A cleanroom machine has a sheet-metal hood on a welded stainless frame. At the front, two uprights end level with the underside of the roof. Something has to tie their tops together and carry the roof's front edge.

- The uprights' inner faces are 960 mm apart. Each upright is 50 mm deep, front to back.
- The top must be level with the uprights' tops, and the front flush with their front faces.
- The front cover's upper edge ends 15.5 mm below that top level. The piece must not reach lower.
- The roof is 2 mm steel sheet and lies on the piece with about 50 N, spread over the length.
- Cleanroom air, wiped with alcohol.
- 24 a year.

The piece is a 960 mm beam that may be only 15.5 mm high. I take 304 stainless tube, like the frame it joins, and lay a 30 × 15 mm section with 2 mm walls on its wide side. The height stays 0.5 mm clear of the cover, and the roof gets a 30 mm ledge.

Bending stiffness decides the width. The section has I = (30 × 15³ − 26 × 11³)/12 = 5550 mm⁴. Under 50 N it sags 5 × 50 × 960³/(384 × 193,000 × 5550) = 0.5 mm, even if the ends could turn freely. A 15 mm square tube would sag about 1 mm.

The ends are sawn square and welded to the uprights' inner faces along the top, front and back. The underside gets no bead, as the cover's edge lies only 0.5 mm below it. The beads on top and front are ground flush, so that the roof lies flat. No holes are needed, as the roof only rests here.

The model, in build123d:

```python
"""Header, drawn on end: z runs along it from the left upright, x to the rear and y up. The origin is the middle of its left end."""

from functools import cache
from build123d import *

UP = (0, 0, 1)
BACK = (0, 1, 0)
RIGHT = (1, 0, 0)
WIDTH = 1000
DEPTH = 900
TUBE, TUBE_WALL, TUBE_CORNER = 25, 2, 2.5
SILL_Z = 90  # height of the levelling feet
FRAME_TOP, ROOF_Z = 750, 1773
SIDE, INSIDE = WIDTH / 2, WIDTH / 2 - TUBE
BAY_BOTTOM, BAY_TOP = SILL_Z + TUBE, FRAME_TOP - TUBE
FRONT_POST_X = -96.5
REAR_POST_X = 162.5
BEARER_X = 135
FASCIA_Y = 340
UPRIGHT_W, UPRIGHT_D, HEADER_H, HEADER_D = 20, 50, 15, 30
HOOD_Y = FASCIA_Y + UPRIGHT_D
CUT = Mode.SUBTRACT


def grid(dx, dy, x=0, y=0):
    return sorted({(x + i * dx / 2, y + j * dy / 2) for i in (-1, 1) for j in (-1, 1)})


AXIS_X, NEAR_Y, FAR_Y = SIDE - TUBE / 2, TUBE / 2, DEPTH - TUBE / 2
LOW_Z, HIGH_Z, EAVE_Z = SILL_Z + TUBE / 2, FRAME_TOP - TUBE / 2, ROOF_Z - TUBE / 2
HEADER_HALF = SIDE - UPRIGHT_W
MEMBERS = {  # direction, length, and where each copy starts
    "Front post": (UP, FRAME_TOP - SILL_Z, [(x, NEAR_Y, SILL_Z) for x in (-AXIS_X, AXIS_X)]),
    "Rear post": (UP, ROOF_Z - SILL_Z, [(x, FAR_Y, SILL_Z) for x in (-AXIS_X, AXIS_X)]),
    "Side rail": (BACK, DEPTH - 2 * TUBE, [(x, TUBE, z) for x in (-AXIS_X, AXIS_X, -BEARER_X, BEARER_X) for z in (LOW_Z, HIGH_Z)]),
    "Cross rail": (RIGHT, 2 * INSIDE, [(-INSIDE, y, z) for y, z in ((NEAR_Y, LOW_Z), (NEAR_Y, HIGH_Z), (FAR_Y, LOW_Z), (FAR_Y, HIGH_Z), (FAR_Y, EAVE_Z))]),
    "Middle post": (UP, BAY_TOP - BAY_BOTTOM, [(x, y, BAY_BOTTOM) for x, y in ((FRONT_POST_X, NEAR_Y), (REAR_POST_X, FAR_Y), *grid(2 * AXIS_X, 0, 0, HOOD_Y - TUBE / 2))]),
    "Upright": (UP, ROOF_Z - FRAME_TOP, [(x, y, FRAME_TOP) for x, y in grid(WIDTH - UPRIGHT_W, 0, 0, FASCIA_Y + UPRIGHT_D / 2)]),
    "Roof rail": (BACK, DEPTH - TUBE - HOOD_Y, [(x, HOOD_Y, EAVE_Z) for x in (-AXIS_X, AXIS_X)]),
    "Header": (RIGHT, 2 * HEADER_HALF, [(-HEADER_HALF, FASCIA_Y + HEADER_D / 2, ROOF_Z - HEADER_H / 2)]),
}


def frame_tube(name, w=TUBE, h=TUBE):
    with BuildSketch() as section:
        RectangleRounded(w, h, TUBE_CORNER)
        RectangleRounded(w - 2 * TUBE_WALL, h - 2 * TUBE_WALL, TUBE_CORNER - TUBE_WALL, mode=CUT)
    extrude(section.sketch, MEMBERS[name][1])


@cache
def make_header():
    with BuildPart() as header:
        frame_tube("Header", HEADER_D, HEADER_H)
    return header.part


result = make_header()
```
